- Connects a hydraulic rod to the crank of a knee joint.
- Datum: the crank pin's axis. The pin is 8 mm and sits in a fork with an 18.2 mm gap.
- The part turns on the pin through about 110 degrees under load, without lubrication.
- At the other end, a flat-faced stop cup lies on the rod, with its face 88 mm from the pin. An M6 × 1 stud stands 12 mm out of it toward the pin.
- With the knee fully bent, an edge of the fork stands 9.7 mm from the line from pin to rod, 35 mm from the pin.
- Load: 5.3 kN of compression along that line.
- Worn near the body, so every gram counts.
- Needed: 100 a year.

The link is mostly a round strut, so it is turned from 6061 bar, then flatted and reamed for the eye.

The shaft is 15 mm in diameter and passes the fork's edge with about 2 mm to spare. Its chamfered end face, 14 mm across outside the M6 thread, has 126 mm² and carries 5.3 kN at 42 MPa. The thread is 15 mm deep for a 12 mm stud, so the faces meet before the stud bottoms. A 5 mm bore runs on to a depth of 38 mm.

Toward the pin the shaft swells to 24 mm, which leaves metal round a 10 mm seat. That seat takes two dry-running flanged bushes for the 8 mm pin. The eye is 16 mm wide; with two 1 mm flanges it fills 18 mm of the 18.2 mm fork. Both mouths of the seat are chamfered for pressing.

The part in CadQuery (millimetres):

```python
"""Rod link."""

import cadquery as cq

EYE_PIN_D = 8
BUSH_WALL = 1  # ISO 3547 wrapped bushes in H7 seats
EYE_SEAT_D = EYE_PIN_D + 2 * BUSH_WALL
LEAD_IN = 0.5
LINK_THREAD = 6
LINK_L = 92
CUP_T = 4
LINK_D, LINK_HEAD_R, LINK_W, LINK_BORE_L = 15, 12, 16, 38
C = LEAD_IN

LINK_END, LINK_THREAD_L = CUP_T - LINK_L, 15
ROD_LINK = [
    (LINK_D / 2 - C, LINK_END),
    (LINK_D / 2, LINK_END + C),
    (LINK_D / 2, -22),
    (LINK_HEAD_R, -8),
    (LINK_HEAD_R, 5),
    (7, 10),
    (0, 10),
    (0, LINK_END + LINK_BORE_L + 1.5),
    (5 / 2, LINK_END + LINK_BORE_L),
    (5 / 2, LINK_END + LINK_THREAD_L),
    (LINK_THREAD / 2, LINK_END + LINK_THREAD_L),
    (LINK_THREAD / 2, LINK_END),
]

link = (
    cq.Workplane("XZ")
    .polyline(ROD_LINK)
    .close()
    .revolve(360, (0, 0, 0), (0, 1, 0))
    .intersect(cq.Workplane("XY").box(3 * LINK_HEAD_R, LINK_W, 3 * LINK_L))
)

for plane, y in (("XZ", -LINK_W / 2), ("ZX", LINK_W / 2)):
    link = link.copyWorkplane(cq.Workplane(plane, origin=(0, y, 0))).cskHole(
        EYE_SEAT_D, EYE_SEAT_D + 2 * C, 90, depth=LINK_W
    )

result = link
```
